Inside a horizontal tube of 104 mm bore, two 29 mm cube cameras of 120 g each must tilt together about the tube's axis, from 60° down to 30° up. Along the tube from its middle, the cameras sit at ±200 mm with two M3 threads in their tops, 14 mm apart; an 8 mm motor shaft with a flat reaches from -150 to -170 mm, a bearing with an 8 mm bore lies from 256 to 261 mm, and a sensor's face at 162 mm reads a 6 mm magnet on the axis at 1.5 mm distance. The tilt motor and the head's pan drive fill the middle of the tube round the axis, and one part is needed a year.

The drives occupy the axis, so the cameras can't hang on a straight shaft. The bench is a bridge instead: an 8 × 20 mm bar that runs 38 mm above the axis, with everything hanging from it. At its top corners it reaches 47 mm from the axis, which leaves 5 mm to the tube as it tilts.

It is milled from one plate of 6061-T6, so the two cameras keep their alignment. Under its own weight the bar sags about 0.03 mm between its supports.

Two 12 mm cheeks come down to the axis. One grips the motor's shaft with an M5 set screw on the flat; the other holds an 8 mm dowel that runs in the bearing. Both are reamed in one jig, so that they line up. A thin finger carries the magnet in front of the sensor. The cameras hang under two blocks, with their screws sunk 15.5 mm from above.

The model, in FreeCAD:

```python
"""Camera bench. x runs along the tube, y is up."""

import math
import FreeCAD as App
import Part
from FreeCAD import Vector

SIDES = (-1, 1)
CLEAR = {3: 3.4, 4: 4.5, 5: 5.5, 6: 6.6, 8: 9}  # ISO 273
SPOT = {3: 6.5, 4: 8, 5: 10, 6: 11, 8: 14}  # counterbores for ISO 4762
DRILL_POINT = 140
MOTOR_SHAFT = 8
MAGNET = (6, 2.5)
CAMERA_Y = 200
BENCH_FINGER = (154.5, 160.5)
BENCH_W, BENCH_Z, BENCH_T, BENCH_CHEEKS, CAMERA_W = 20, 38, 8, (-166, 248), 29
X, Y = Vector(1, 0, 0), Vector(0, 1, 0)


def outline(*corners, z=0):
    """A face through corners (u, v) or (u, v, radius)."""
    points = [Vector(c[0], c[1], z) for c in corners]
    bends = []
    for i, corner in enumerate(corners):
        p = points[i]
        if len(corner) == 2:
            bends.append((p, None, p))
            continue
        radius = corner[2]
        a = (points[i - 1] - p).normalize()
        b = (points[(i + 1) % len(points)] - p).normalize()
        half = a.getAngle(b) / 2
        start = p + a * (radius / math.tan(half))
        end = p + b * (radius / math.tan(half))
        middle = p + (a + b).normalize() * (radius / math.sin(half) - radius)
        bends.append((start, middle, end))
    edges = []
    for i, (start, middle, end) in enumerate(bends):
        edges.append(Part.LineSegment(bends[i - 1][2], start).toShape())
        if middle is not None:
            edges.append(Part.Arc(start, middle, end).toShape())
    return Part.Face(Part.Wire(edges))


def bored(places, up, d, depth):
    """Flat-bottomed or through holes that go in against up."""
    return [Part.makeCylinder(d / 2, depth, p, up * -1) for p in places]


def drilled(places, up, d, depth):
    point = d / 2 / math.tan(math.radians(DRILL_POINT / 2))
    tips = [Part.makeCone(d / 2, 0, point, p - up * depth, up * -1) for p in places]
    return bored(places, up, d, depth) + tips


def counterbored(places, up, m, depth, sink):
    return bored(places, up, CLEAR[m], depth) + bored(places, up, SPOT[m], sink)


(near, far), pad, top = BENCH_CHEEKS, CAMERA_W / 2, BENCH_Z + BENCH_T
under = [(-CAMERA_Y - pad, pad), (-CAMERA_Y + pad, pad), (-CAMERA_Y + pad, BENCH_Z, 6), (near - 6, BENCH_Z, 6), (near - 6, -11), (near + 6, -11), (near + 6, BENCH_Z, 6),
         (BENCH_FINGER[0], BENCH_Z, 6), (BENCH_FINGER[0], -6), (BENCH_FINGER[1], -6), (BENCH_FINGER[1], BENCH_Z, 6),
         (CAMERA_Y - pad, BENCH_Z, 6), (CAMERA_Y - pad, pad), (CAMERA_Y + pad, pad), (CAMERA_Y + pad, BENCH_Z, 6), (far - 6, BENCH_Z, 6), (far - 6, -11), (far + 6, -11)]
profile = outline(*under, (far + 6, top, 4), (-CAMERA_Y - pad, top, 4), z=-BENCH_W / 2)
bench = profile.extrude(Vector(0, 0, BENCH_W))

holes = bored([Vector(x + 6, 0, 0) for x in BENCH_CHEEKS], X, MOTOR_SHAFT, 12)
holes += drilled([Vector(BENCH_FINGER[1], 0, 0)], X, MAGNET[0] + 0.1, MAGNET[1])
holes += bored([Vector(near, -11, 0)], Y * -1, 5, 11)
holes += counterbored([Vector(s * CAMERA_Y + x, top, 0) for s in SIDES for x in (-7, 7)], Y, 3, top - pad, 15.5)
for hole in holes:
    bench = bench.cut(hole)

result = bench.removeSplitter()
Part.show(result)
```
